Design the shaft of a hybrid stepper motor. Stations run rearward from the mounting face, in mm.

- Hub: 19 h6, shaft end at −39, key 6 × 6 × 28 centred at −23. A hub pushed home must clear the pilot's face at −4.
- Seal lip: 25 across, between −3 and 4.
- Front bearing: bore 25, from 6 to 21, fixed to the shaft both ways.
- Rotor: spacers, cores and ring magnets with a 26 bore, from 23 to 169, bonded on. The cores' tabs are 4.9 wide and reach in to radius 10.7. The magnets point along the axis, and nothing may bridge them.
- Rear bearing: bore 20, from 171.5 to 185.5.
- Code wheel: bore 8 H7, from 200.7 to 210.7, M3 set screw at 207.7.
- Loads: 20 N m; 420 N sideways at −23.
- The rotor's air gap is 0.15, so seats must run true. 85 °C. 5,000 a year.

Axial magnets rule out carbon steel, which would short them from core to core. Stainless 303 is non-magnetic and turns well. The shaft is turned from both ends, and all seats are ground between the same centres so that they run true.

Under the keyway a 15.5 mm round remains, and 20 N m gives 16 × 20,000 / (π × 15.5³) = 27 N/mm², well within the steel. The keyway is open at the end, 30 mm long and 3.5 mm deep.

The hub stops on a 2.5 mm shoulder at −5.5, which is 1.5 mm clear of the pilot. A collar of 31 mm holds the front bearing from behind, and a circlip groove of 23.9 mm from the front. The first spacer rests on the same collar.

The tab slot is 5 mm wide, with its floor 10.5 mm from the axis. That lies above the rear journal, so the cutter runs out without touching it. A shoulder sets the code wheel's height, and a 0.5 mm flat takes its screw.

The part in build123d (millimetres):

```python
"""Shaft."""

import math
from build123d import *

BELL_L = 18.5
HOUSING_L = 155
REAR_BELL_AT = BELL_L + HOUSING_L
PILOT_H = 4
LEAD_IN = 0.5
SPIGOT_L = 6
FRONT_BEARING, FRONT_BEARING_AT = (25, 52, 15), 6  # 6205
COLLAR_AT = FRONT_BEARING_AT + FRONT_BEARING[2]
REAR_FLOOR = 14.7
REAR_BEARING, SHIM = (20, 47, 14), (37, 46.8, 0.5)  # 6204, and a DIN 988 shim that is picked to set the preload
WAVE_H = 2.2
SHIM_AT = REAR_BELL_AT + REAR_FLOOR - SHIM[2]
REAR_BEARING_AT = SHIM_AT - WAVE_H - REAR_BEARING[2]
DECK = BELL_L + SPIGOT_L  # the faced level that carries cover and encoder board
STACK_AT = 29
BOARD_T = 1.6
SHAFT_D, SHAFT_OUT = 19, 39
SHOULDER_AT = -PILOT_H - 1.5  # a hub that is pushed home runs clear of the pilot
KEY_W = 6
KEYWAY_L = 30
KEYWAY_DEPTH = 3.5
KEYWAY_W = KEY_W - 0.027  # the middle of P9
JOURNAL_FIT, CENTRE_D = 0.006, 3  # k5, in C4 bearings that keep their clearance on the hot stainless shaft; centre holes of 60 degrees
CENTRE_DEPTH = CENTRE_D / 2 / math.tan(math.radians(30))
SHAFT_GROOVE_D = 23.9
SHAFT_GROOVE_W = 1.3
COLLAR_D = 31
CORE_SEAT_D = 26
SPACER_L = 6
TAB_SLOT_W = 5
TAB_SLOT_DEPTH = 2.5
NECK_D, STUB_D, STUB_PLAY, STUB_END, STUB_FLAT, STUB_FLAT_L = 12, 8, 0.01, 212, 0.5, 8  # the code wheel stops on the neck's shoulder
NECK_AT = REAR_BEARING_AT + REAR_BEARING[2] + 1
BOARD_AT = REAR_BELL_AT + DECK
HEAD_H = 1.6
HEAD_GAP = 2
HUB_UNDER = 2.5
DISC_AT = BOARD_AT + BOARD_T + HEAD_H + HEAD_GAP
STUB_AT = DISC_AT - HUB_UNDER


def outline(corners, plane=Plane.XY):
    """A face through corners (x, y) or (x, y, radius)."""
    with BuildSketch(plane) as face:
        Polygon(*[c[:2] for c in corners], align=None)
        for x, y, radius in (c for c in corners if len(c) == 3):
            fillet(face.vertices().sort_by_distance((x, y, 0))[0], radius)
    return face.sketch


def section(corners):
    """A half section (radius, z), to revolve about Z."""
    return outline(corners, Plane.XZ)


def shaft_edge():
    """The shaft's outline (radius, station) from the drive end to the encoder stub."""
    end, front, collar, seat, rear, neck, stub = (d / 2 for d in (SHAFT_D, FRONT_BEARING[0] + JOURNAL_FIT, COLLAR_D, CORE_SEAT_D, REAR_BEARING[0] + JOURNAL_FIT, NECK_D, STUB_D - STUB_PLAY))
    groove, clip, spacer = SHAFT_GROOVE_D / 2, FRONT_BEARING_AT - SHAFT_GROOVE_W, STACK_AT - SPACER_L
    return [(end - 1, -SHAFT_OUT), (end, 1 - SHAFT_OUT), (end, SHOULDER_AT), (front - LEAD_IN, SHOULDER_AT), (front, SHOULDER_AT + 1),
            (front, clip), (groove, clip), (groove, FRONT_BEARING_AT), (front, FRONT_BEARING_AT), (front, COLLAR_AT), (collar, COLLAR_AT), (collar, spacer), (seat, spacer),
            (seat, REAR_BEARING_AT - LEAD_IN), (seat - LEAD_IN, REAR_BEARING_AT), (rear, REAR_BEARING_AT), (rear, NECK_AT - LEAD_IN), (rear - LEAD_IN, NECK_AT),
            (neck, NECK_AT), (neck, STUB_AT), (stub, STUB_AT), (stub, STUB_END - LEAD_IN), (stub - LEAD_IN, STUB_END)]


KEYWAY_END = KEYWAY_L - SHAFT_OUT
TAB_SLOT_FROM = STACK_AT - TAB_SLOT_W

with BuildPart() as shaft:
    revolve(section([(0, CENTRE_DEPTH - SHAFT_OUT), (CENTRE_D / 2, -SHAFT_OUT), *shaft_edge(), (CENTRE_D / 2, STUB_END), (0, STUB_END - CENTRE_DEPTH)]), Axis.Z)
    for floor, width, start, end in ((SHAFT_D / 2 - KEYWAY_DEPTH, KEYWAY_W, -SHAFT_OUT - KEY_W, KEYWAY_END), (CORE_SEAT_D / 2 - TAB_SLOT_DEPTH, TAB_SLOT_W, TAB_SLOT_FROM, REAR_BEARING_AT + TAB_SLOT_W)):
        with BuildSketch(Plane.YZ.offset(floor)):
            with Locations((0, (start + end) / 2)):
                SlotOverall(end - start, width, rotation=90)
        extrude(amount=KEY_W, mode=Mode.SUBTRACT)
    with Locations((STUB_D / 2 - STUB_FLAT, 0, STUB_END)):
        Box(STUB_D, STUB_D, STUB_FLAT_L, align=(Align.MIN, Align.CENTER, Align.MAX), mode=Mode.SUBTRACT)

result = shaft.part
```
